When a user pulls a QSFP+ plug's handle, this part must lift two 7 N cage flaps out of the plug's sides within 1.9 mm of travel. The shell is 18.35 mm wide, with side recesses from x 33.8 and z 1.4 to 7.1 (datum: plug tip and underside), 1.45 mm deep, or 1.7 above z 5.25 behind x 40.4; the flaps' ends sit 0.85 mm deep and must rise to within 0.35 mm of the side, and a 3.2 mm high pocket runs on to x 30.5. Two 2 mm springs at y ±5.7, z 4.15 press it forward at x 57 with 4.4 to 8.1 N in all; the shell, slotted there, stops it at x 56.5 forward and 57.9 back, leaves room to z -3 behind x 67, and a handle 11.6 mm wide pulls with 30 N from x 74.1, z -1.4; 200,000 a year.

Of the 1.45 mm recess the flap takes 0.85 and play 0.1, which leaves 0.5 mm. That points to steel strip: half-hard 304 stainless, stamped and bent in a progressive die with inside radii of one thickness.

Two arms 5.3 mm high are joined by a bridge under the shell. Each tip narrows to 2.8 mm to enter the pocket and carries a 21 degree ramp. The ramp is 2.2 mm long against 1.9 mm of travel, so a lifted flap always sits on a slope. Ahead of the crest the tip turns inward.

The arms' top edges are flanged. Lugs on the flanges carry fingers 2 mm wide, bent down in front of the springs; the fingers meet the forward stop and the lugs the rear one. A notch relieves the bend where the flange starts.

The bridge runs into a tongue 10 mm wide through 3 mm radii, and two 1.6 mm holes key the handle. An off-line pull loads the bridge most, so the temper must be held.

The part in CadQuery (millimetres):

```python
"""Release slider."""

import math

import cadquery as cq

WIDTH = 18.35
HEIGHT = 8.5
STOP_X = 4.2
LATCH_X = STOP_X + 29.6  # shoulders for the cage's flaps
LENGTH = 71.4
BLOCK_BOTTOM = -3
LOW_LEDGE, HIGH_LEDGE = 1.4, 7.1  # lower and upper edges of the shell's side recesses
RECESS = 1.45
PLAY = 0.1
SHEET, BEND_R, STROKE, SLIDE_PLAY = 0.5, 0.5, 1.9, 0.2
ARM_H, TIP_H, LEG_X = HIGH_LEDGE - LOW_LEDGE - 2 * SLIDE_PLAY, 2.8, 67.1
ARM_Y, ARM_Z, ARM_END = (WIDTH - SHEET) / 2 - PLAY, (LOW_LEDGE + HIGH_LEDGE) / 2, LATCH_X + 3 * PLAY
FLANGE_X, FLANGE_Y, FLANGE_Z = 41, 7.55, HIGH_LEDGE - SLIDE_PLAY - SHEET / 2
DIP_Y, CREST_Y, BRIDGE_Z = WIDTH / 2 - RECESS + PLAY + SHEET / 2, ARM_Y + PLAY, BLOCK_BOTTOM + PLAY + SHEET / 2
CREST_X, LEAD_L, LEAD_IN = LATCH_X - STROKE - 0.3, 0.8, 0.3  # the ramp is longer than the stroke; the tip turns in, clear of the cage's mouth
NOTCH_W, NOTCH_H = 0.6, 1.2  # bend relief ahead of the flange
LUG, FINGER_W, FINGER_END = (54.3, 56), 2, 3.3
FINGER_X = LUG[1] + BEND_R + SHEET / 2
TONGUE_W, TONGUE_Z, GUSSET_R = 10, -1.4, 3  # the tongue spreads into the whole bridge
KEY_X, KEY_Y, KEY_D = 76, 2.2, 1.6
ARM_LINE = [(FLANGE_X, ARM_Y), (39.5, ARM_Y), (36, DIP_Y), (LATCH_X, DIP_Y), (CREST_X, CREST_Y), (CREST_X - LEAD_L, CREST_Y - LEAD_IN)]
CHANNEL_LINE = [(0, BRIDGE_Z), (ARM_Y, BRIDGE_Z), (ARM_Y, FLANGE_Z), (FLANGE_Y, FLANGE_Z)]
FINGER_LINE = [(LUG[0], FLANGE_Z), (FINGER_X, FLANGE_Z), (FINGER_X, FINGER_END)]
TONGUE_LINE = [(LENGTH, BRIDGE_Z), (72.4, BRIDGE_Z), (73.5, TONGUE_Z), (78.2, TONGUE_Z)]
SPRING_Y = 5.7
TAB_X = 74.1
LOOP_X = 45.5


def plan(x0, x1, width, z, y=0):
    """A rectangle at height z, centred on y."""
    return cq.Workplane("XY", origin=((x0 + x1) / 2, y, z)).rect(x1 - x0, width)


def strip(line, section):
    """The section of sheet that is bent along a middle line."""
    points = [cq.Vector(x, y) for x, y in line]
    # up one side of the sheet and back down the other
    for way in (points, points[::-1]):
        legs = [(b - a).normalized() for a, b in zip(way, way[1:])]
        sides = [cq.Vector(-leg.y, leg.x) * (SHEET / 2) for leg in legs]
        start, end = way[0] + sides[0], way[-1] + sides[-1]
        section = section.moveTo(start.x, start.y) if way is points else section.lineTo(start.x, start.y)
        for i, corner in enumerate(way[1:-1]):
            setback = (BEND_R + SHEET / 2) * math.tan(legs[i].getAngle(legs[i + 1]) / 2)
            a = corner - legs[i] * setback + sides[i]
            b = corner + legs[i + 1] * setback + sides[i + 1]
            section = section.lineTo(a.x, a.y).tangentArcPoint((b.x, b.y), relative=False)
        section = section.lineTo(end.x, end.y)
    return section.close()


low, high = ARM_Z - ARM_H / 2, ARM_Z + ARM_H / 2

# bridge, leg and flanged arm
half = strip(CHANNEL_LINE, cq.Workplane("YZ", origin=(FLANGE_X, 0, 0))).extrude(LENGTH - FLANGE_X)
half = half.cut(plan(0, LEG_X, 2 * WIDTH, low).extrude(-HEIGHT))

# the dip that takes the cage's flap, and the ramp that lifts it out
half = half.union(strip(ARM_LINE, cq.Workplane("XY", origin=(0, 0, low))).extrude(ARM_H))
for way in (1, -1):
    half = half.cut(plan(0, ARM_END, 2 * WIDTH, ARM_Z + way * TIP_H / 2).extrude(way * ARM_H))
half = half.cut(plan(FLANGE_X - NOTCH_W, FLANGE_X, 2 * WIDTH, high).extrude(-NOTCH_H))

# lug with the spring's finger
half = half.union(
    strip(FINGER_LINE, cq.Workplane("XZ", origin=(0, SPRING_Y, 0))).extrude(FINGER_W / 2, both=True)
)
half = half.union(plan(*LUG, FLANGE_Y - SPRING_Y, high, (FLANGE_Y + SPRING_Y) / 2).extrude(-SHEET))

# keyed tongue for the pull tab
half = half.union(strip(TONGUE_LINE, cq.Workplane("XZ")).extrude(-(ARM_Y - BEND_R - SHEET / 2)))
half = half.cut(
    plan(LENGTH, TAB_X + LOOP_X, WIDTH, BLOCK_BOTTOM, (TONGUE_W + WIDTH) / 2)
    .extrude(-BLOCK_BOTTOM)
    .edges("|Z")
    .fillet(GUSSET_R)
)
half = half.cut(
    cq.Workplane("XY", origin=(KEY_X, KEY_Y, TONGUE_Z)).circle(KEY_D / 2).extrude(SHEET, both=True)
)

slider = half.union(half.mirror("XZ"))

result = slider
```
